This is the underside of a survey aircraft's right wing. It gives the wing its shape and closes it against twisting. Datum: leading edge at the aircraft's centre plane, x outboard, y aft.

- Outline: chord 240 mm to x 330, then tapering to 180 mm at x 1,195; rounded tip ending at x 1,250. The outside must be smooth and true to the given section, which is flat behind 20% of the chord.
- Aileron: 480 mm long, 45 mm chord, inner end at x 700.
- Boom fairing: 26.7 mm wide at x 310, from y 80 to the rear edge.
- Bolt foot: 12 mm across at x 40, y 52.
- Servo cover: 63 x 47 mm, centred 89.5 mm outboard of the aileron's inner end and 49.5 mm ahead of its hinge.
- Leads and a lug pass at the root, y 101 to 165.
- A core inside leaves at most 22 mm unsupported, but up to 50 mm at the root, the boom, the tip and beside the servo.
- Twist 10 N m in a hard landing, on a closed section of about 4,800 mm².
- Mass up to 0.16 kg; 150 a year.

A smooth outside on a piece 1.25 m long, at 150 a year, points to ABS sheet vacuum-formed in a female tool. The outer face then copies the tool, and any change in thickness goes inward.

The twist gives 10,000 / (2 x 4,800) = 1.04 N/mm, or 2.1 MPa in 0.5 mm sheet. Over 22 mm that sheet buckles at about 4 MPa, but over 50 mm already at 0.8 MPa, so a single sheet would buckle in the wide spans in a hard landing. A second 0.5 mm ABS sheet is therefore bonded inside each of these spans: at 1 mm they carry 1.0 MPa and buckle at 3.2 MPa. These six patches, about 170 cm² in all, are cut from flat sheet and end at least 1 mm short of the ribs, spars and core, which are bonded to the skin itself. The skin weighs about 0.14 kg with them, and 0.13 kg without; 1 mm throughout would weigh 0.25 kg and miss the limit.

After forming, a router trims the seam and cuts the openings:

- the aileron bay, with 1 mm free at each end;
- a round-ended slot for the boom fairing, open at the rear edge;
- a 12.4 mm hole for the bolt's foot;
- a 63.6 x 47.6 mm servo hatch, 0.3 mm clear of the cover all round;
- a notch 3 mm deep in the root edge, from y 99 to 167.

The skin starts 0.25 mm from the centre plane, so the two panels never meet skin to skin.

CAD program (build123d, mm):

```python
"""Lower skin right. The origin is the brief's datum, but x runs inboard here, so the skin lies at negative x. z is up from the seam, and the outside faces down."""

from bisect import bisect
from collections import namedtuple
from functools import cache
from math import atan, atan2, cos, degrees, hypot, radians, sin, sqrt, tan
from build123d import *

SKIN = 0.5
SEAM = 0.09
DRAFT, SKIRT = 1.5, 3  # half the lean of the tool's skirt, in degrees, and how far the skirt runs on past the seam
FINE_R = 1.7
EDGE, INCIDENCE = 0.8, 2
WING_TOP = ((0, 0), (1.2, 2.2), (2.5, 3.3), (5, 4.9), (10, 7.1), (20, 9.3), (30, 10.1), (40, 10), (50, 9.2), (60, 7.9), (70, 6.1))
WING_BOTTOM = ((0, 0), (1.2, 1.5), (2.5, 2), (5, 2.6), (10, 2.9), (20, 80 * tan(radians(INCIDENCE))))
HALF_SPAN = 1250
ROOT_SEAM = 0.25
KINK_X = 330
LUG_W = 6
LUG_L = 14
ROOT_X = LUG_W / 2 + ROOT_SEAM
ROOT_CHORD, TIP_CHORD, TIP_LENGTH, TIP_CORNERS = 240, 180, 55, (18, 36)
BOLT_X, BOLT_Y, BOLT_RECESS_D = 40, 52, 11
BLOCK_FOOT_D = 12
TUBE_Z = 15.5
PIN_Y = 158
LEAD_Y = 108
AILERON_X, AILERON_L, AILERON_CHORD = 700, 480, 45
BOOM_X = 310
FAIRING_BAY = 27
FAIRING_SLOTS = (164, 80)  # where the upper and the lower skin open for it
HINGE_T = 0.3
HINGE_GAP = 1
END_GAP = 1
LINK_RUN = 57
AILERON_HORN_X = 110
SERVO_Y = 7.5
HATCH = (63, 47)
HATCH_X = 20.5
# Second sheets inside the skin, from x, y to x, y: three at the root, one at the boom, one beside the servo; the tip's ends with its outer corners' radius
PATCHES = ((7.5, 10, 48, 42), (7.5, 75.5, 48, 168.5), (7.5, 174, 48, 226), (297.5, 10, 322.5, 65), (707.5, 75.5, 744, 147))
TIP_PATCH, PATCH_R = (1194, 12, 1238, 154, 33), 5  # the main spar runs on through the last rib, to x 1193
SWEEP = degrees(atan((ROOT_CHORD - TIP_CHORD) / (HALF_SPAN - TIP_LENGTH - KINK_X)))
WING_ROWS = ((-SKIRT, 0, ROOT_CHORD, 1), (KINK_X, 0, ROOT_CHORD, 1), (HALF_SPAN - TIP_LENGTH, 0, TIP_CHORD, 1))
NOSE_Z = ROOT_CHORD * sin(radians(INCIDENCE)) + EDGE
CHORD = Pos(0, 0, NOSE_Z) * Rot(-INCIDENCE, 0, 0)  # the plane in which the wing's skins meet
CORNER = (Align.MIN, Align.MIN)
FAR = 300
Flap = namedtuple("Flap", "length chord over under height depth horn")  # slopes of its two sides; the hinge above the seam and above the underside


def flap(length, chord, top, bottom, sweep, horn):
    over, under = (foil[-1][1] / (100 - foil[-1][0]) / cos(radians(sweep)) for foil in (top, bottom))
    height = EDGE + over * chord - (SKIN + HINGE_T / 2) * hypot(1, over)
    return Flap(length, chord, over, under, height, height + EDGE + under * chord, horn)


AILERON = flap(AILERON_L, AILERON_CHORD, WING_TOP, WING_BOTTOM, SWEEP, AILERON_HORN_X)
AILERON_HINGE = Pos(AILERON_X, ROOT_CHORD - (AILERON_X - KINK_X) * tan(radians(SWEEP))) * Rot(0, 0, -SWEEP) * Pos(0, -AILERON_CHORD, AILERON.height)
AILERON_SERVO = AILERON_HINGE * Pos(AILERON.horn, -LINK_RUN, -AILERON.depth - LINK_RUN * AILERON.under) * Rot(degrees(atan(AILERON.under)), 0, 0)


def smooth(knots, values):
    """A curve through the values that never overshoots them."""
    rates = [(b - a) / (v - u) for u, v, a, b in zip(knots, knots[1:], values, values[1:])]
    slopes = [rates[0], *(2 * p * q / (p + q) if p * q > 0 else 0 for p, q in zip(rates, rates[1:])), rates[-1]]

    def at(u):
        k = min(max(bisect(knots, u) - 1, 0), len(rates) - 1)
        h = knots[k + 1] - knots[k]
        t = (u - knots[k]) / h
        return (1 - t) ** 2 * ((1 + 2 * t) * values[k] + t * h * slopes[k]) + t * t * ((3 - 2 * t) * values[k + 1] + (t - 1) * h * slopes[k + 1])
    return at


def foil_edges(foil, chord, inset=0.0, full=1.0):
    """One side of a section in the XY plane, that far inside the skin: its curve, and its straight run to the trailing edge."""
    knots, fall = [sqrt(s) for s, _ in foil], foil[-1][1] / (100 - foil[-1][0])
    heights = [chord * h / 100 + EDGE * s / foil[-1][0] for s, h in foil]
    curve, points = smooth(knots, heights), [Vector(inset, 0)]
    for u, z in zip(knots[1:], heights[1:]):
        slope = -fall if u == knots[-1] else (curve(u + 0.01) - curve(u - 0.01)) / (0.04 * u * chord / 100)
        points.append(Vector(u * u * chord / 100 + inset * slope / hypot(1, slope), z - inset / hypot(1, slope)))
    points.append(Vector(chord - inset, EDGE + inset * (fall - hypot(1, fall))))
    points[1:] = [Vector(p.X, full * p.Y + (1 - full) * (EDGE - inset)) for p in points[1:]]
    ways = [Vector(0, points[1].Y / knots[1]), Vector(1, -fall * full) * (2 * knots[-1] * chord / 100)]
    return [Edge.make_spline(points[:-1], ways, parameters=knots, scale=False), Edge.make_line(points[-2], points[-1])]


def foil_half_ring(foil, x, lead, chord, full, inset):
    edges, past = foil_edges(foil, chord, inset, full), SKIRT + inset
    lean = past * tan(radians(2 * DRAFT))
    corners = [edges[1] @ 1, Vector(chord - inset + lean, -past), Vector(inset - lean, -past), edges[0] @ 0]
    return Plane.YZ.offset(x) * Pos(lead, 0) * Wire([*edges, *(Edge.make_line(a, b) for a, b in zip(corners, corners[1:]))])


def row_at(rows, x):
    a, b = next((a, b) for a, b in zip(rows, rows[1:]) if x <= b[0])
    return tuple(u + (v - u) * (x - a[0]) / (b[0] - a[0]) for u, v in zip(a, b))


@cache
def foil_shape(foil, rows, tips=(None, None), inset=0.0):
    """One side of a flying surface along X, with a skirt below its seam. tips: length and corners of each closed end, where the sheet draws thinner."""
    places = [rows[0][0]]
    for a, b in zip(rows, rows[1:]):
        bays = 1 if a[1:] == b[1:] else round((b[0] - a[0]) / 60)
        places += [a[0] + (b[0] - a[0]) * (k + 1) / bays for k in range(bays)]
    stations = [row_at(rows, x - 1e-9) for x in places]
    ends = []
    for end, way, tip in ((0, -1, tips[0]), (-1, 1, tips[1])):
        x, lead, chord, full = stations[end]
        if tip:
            turns = [radians(14 * k) for k in range(7)]
            ends.append([(x + way * (tip[0] - 0.7 * inset) * sin(t) / sin(turns[-1]), lead + tip[1] * (1 - cos(t)), chord - (tip[1] + tip[2]) * (1 - cos(t)), full * cos(t),
                          inset * (1 - 0.3 * sin(t))) for t in turns])
        else:
            stations[end] = (x + way * inset, lead, chord, full)
    shape = Solid.make_loft([foil_half_ring(foil, *s, inset) for s in stations], ruled=True)
    return shape.fuse(*(Solid.make_loft([foil_half_ring(foil, *s) for s in end]) for end in ends)) if ends else shape


def wing_shape(foil, inset=0.0):
    return foil_shape(foil, WING_ROWS, (None, (TIP_LENGTH, *TIP_CORNERS)), inset)


def other_hand(piece, about=Plane.YZ):
    with BuildPart() as p:
        mirror(piece, about=about)
    return p.part


@cache
def skin_blank(outer, inner, start, end, chord):
    """A skin as it is formed, bulging upward from its seam."""
    with BuildPart() as p:
        add(outer)
        add(inner, mode=Mode.SUBTRACT)
        with Locations((start, chord, SEAM)):
            Box(end - start, 2 * FAR, FAR, align=(Align.MIN, Align.MAX, Align.MIN), mode=Mode.INTERSECT)
    return p.part


def wing_blank(foil):
    return skin_blank(wing_shape(foil), wing_shape(foil, SKIN), ROOT_SEAM, HALF_SPAN + 1, FAR)


def flat(place):
    """A place as it is seen from above."""
    return Pos(place.position.X, place.position.Y) * Rot(0, 0, degrees(atan2(Plane(place).x_dir.Y, Plane(place).x_dir.X)))


def hatch(servo, hand):
    with BuildSketch() as s:
        with Locations(flat(servo) * Pos(hand * HATCH_X, SERVO_Y)):
            RectangleRounded(HATCH[0] + 0.6, HATCH[1] + 0.6, 3.3)
    return s.sketch


def wing_openings(upper):
    """What is routed from a left skin."""
    seen = lambda x, y, z: flat(CHORD.inverse() * Pos(x, y, z))
    servo = hatch(AILERON_SERVO, -1)
    with BuildSketch() as s:
        with Locations(flat(AILERON_HINGE) * Pos(-END_GAP, -HINGE_GAP / 2)):
            RectangleRounded(AILERON_L + 2 * END_GAP, 2 * AILERON_CHORD, FINE_R, align=CORNER)
        with Locations(seen(BOOM_X, FAIRING_SLOTS[not upper] + ROOT_CHORD / 2, upper * TUBE_Z)):
            SlotOverall(ROOT_CHORD, FAIRING_BAY, rotation=90)
        with Locations(seen(BOLT_X, BOLT_Y, upper * 2 * TUBE_Z)):
            Circle(BOLT_RECESS_D / 2 if upper else BLOCK_FOOT_D / 2 + 0.2)
        if not upper:
            add(servo)
            with Locations(seen(0, (LEAD_Y + PIN_Y) / 2, 0)):
                RectangleRounded(2 * ROOT_X, PIN_Y - LEAD_Y + LUG_L + 4, FINE_R)
    return s.sketch


def routed(blank, openings):
    with BuildPart() as p:
        add(blank)
        extrude(Pos(0, 0, -1) * openings, FAR / 4, dir=(0, 0, 1), mode=Mode.SUBTRACT)
    return p.part


def patch_outlines():
    """The spans of more than 25 that are free inside, at least 1 short of all that is bonded to the skin."""
    start, front, end, back, corner = TIP_PATCH
    with BuildSketch() as s:
        with Locations((end, front)):
            RectangleRounded(FAR, back - front, corner, align=(Align.MAX, Align.MIN))
        with Locations((start, 0)):
            Rectangle(FAR, FAR, align=CORNER, mode=Mode.INTERSECT)
        for x0, y0, x1, y1 in PATCHES:
            with Locations((x0, y0)):
                RectangleRounded(x1 - x0, y1 - y0, PATCH_R, align=CORNER)
    return s.sketch


def patched(skin):
    """Adds the second sheets. They are drawn from the middle of the first, so that all is one solid."""
    outlines = patch_outlines()
    outer, inner = Pos(0, 0, -SKIN / 2) * wing_shape(WING_BOTTOM), Pos(0, 0, -SKIN) * wing_shape(WING_BOTTOM, SKIN)
    with BuildPart() as p:
        add(skin)
        with BuildPart():
            extrude(outlines, FAR / 4, dir=(0, 0, 1))
            add(outer, mode=Mode.INTERSECT)
            add(inner, mode=Mode.SUBTRACT)
    return p.part


@cache
def make_lower_skin_left():
    return other_hand(patched(routed(wing_blank(WING_BOTTOM), wing_openings(False))), Plane.XY)


def at(place, *point):
    return [round(v, 4) for v in (place * Pos(*point or (0, 0, 0))).position]


piece = make_lower_skin_left()
about = Plane.YZ

with BuildPart() as p:
    mirror(piece, about=about)

result = p.part
```
